This gear is the first reduction in a motor-driven valve: it takes the motor's pinion down by 1.5:1 to a worm shaft.

The pinion has 20 teeth of module 1.5, a 20° pressure angle and a 22 mm face. The shafts are parallel, 37.5 mm apart. The worm shaft's end is 14 mm in diameter, with a 19 mm shoulder and a circlip 16 mm from it. Its key is 5 mm wide, 12 mm long with round ends, and stands 2 mm proud. When the valve seats, this shaft slides up to 3 mm either way from the middle of the pinion's face while it turns.

Both gears run in a round room of 126 mm, centred on the pinion.

The motor gives 1.1 kW at 1,400 rpm, which is 7.5 N m, in both directions. The housing is closed and oiled. Yearly need: 300.

The ratio gives 30 teeth: pitch diameter 45 mm, 48 mm over the tips. That leaves 1.5 mm to the wall of the room.

The face is 16 mm, which fills the seat between shoulder and circlip. It also suits the sliding shaft: 16 mm plus 3 mm each way is 22 mm, so the whole face stays on the pinion even when the worm has moved to its stop. Straight teeth allow that slide; helical ones would push the shaft along and disturb it.

The tooth force is 7.5 / 0.015 = 500 N. Bending at the tooth root is about 500 / (16 × 1.5 × 0.36) = 58 MPa. The key is worked harder: 11.25 N m at 8 mm radius is 1.4 kN, on 7 × 2 mm of straight flank, or 100 MPa. Tempered 42CrMo4 carries both without further hardening.

The blank is turned, the teeth are hobbed and the keyway is cut 5.05 mm wide. Each tooth is 0.15 mm thinner than half the pitch, for backlash.

CAD program (CadQuery, mm):

```python
"""Spur gear."""

from math import acos, cos, degrees, pi, radians, sin, tan
import cadquery as cq

SPUR_MODULE = 1.5
GEAR_TEETH = 30
GEAR_W = 16


def polar(r, angle):
    return r * cos(radians(angle)), r * sin(radians(angle))


def teeth(module, count):
    """An involute gear's outline, 20 degrees, backlash a tenth of the module, with a tooth on +x."""
    r = module * count / 2
    base, root, tip = r * cos(radians(20)), r - 1.25 * module, r + module
    involute = lambda at: tan(acos(min(base / at, 1))) - acos(min(base / at, 1))
    half = lambda at: degrees(pi / 2 / count - 0.05 * module / r + involute(r) - involute(at))
    low = max(base, root - 0.1)
    flank = [low + (tip - low) * (k / 4) ** 1.5 for k in range(5)]
    pitch = 360 / count

    outline = cq.Workplane("XY").moveTo(*polar(root, -half(low)))
    for i in range(count):
        middle = i * pitch
        rising = [polar(at, middle - half(at)) for at in flank]
        falling = [polar(at, middle + half(at)) for at in reversed(flank)]
        outline = (
            outline.lineTo(*rising[0])
            .spline(rising[1:], includeCurrent=True)
            .threePointArc(polar(tip, middle), falling[0])
            .spline(falling[1:], includeCurrent=True)
            .lineTo(*polar(root, middle + half(low)))
            .threePointArc(
                polar(root, middle + pitch / 2),
                polar(root, middle + pitch - half(low)),
            )
        )
    return outline.close()


GEAR_BORE = 14
GEAR_KEYWAY = (9.3, 5.05)
count = GEAR_TEETH
width = GEAR_W

bore = (
    cq.Workplane("XY")
    .cylinder(width, GEAR_BORE / 2)
    .union(cq.Workplane("XY").box(*GEAR_KEYWAY, width, centered=(False, True, True)))  # DIN 6885
)

gear = (
    teeth(SPUR_MODULE, count)
    .extrude(width / 2)
    .mirror("XY", union=True)
    .cut(bore)
)

result = gear
```
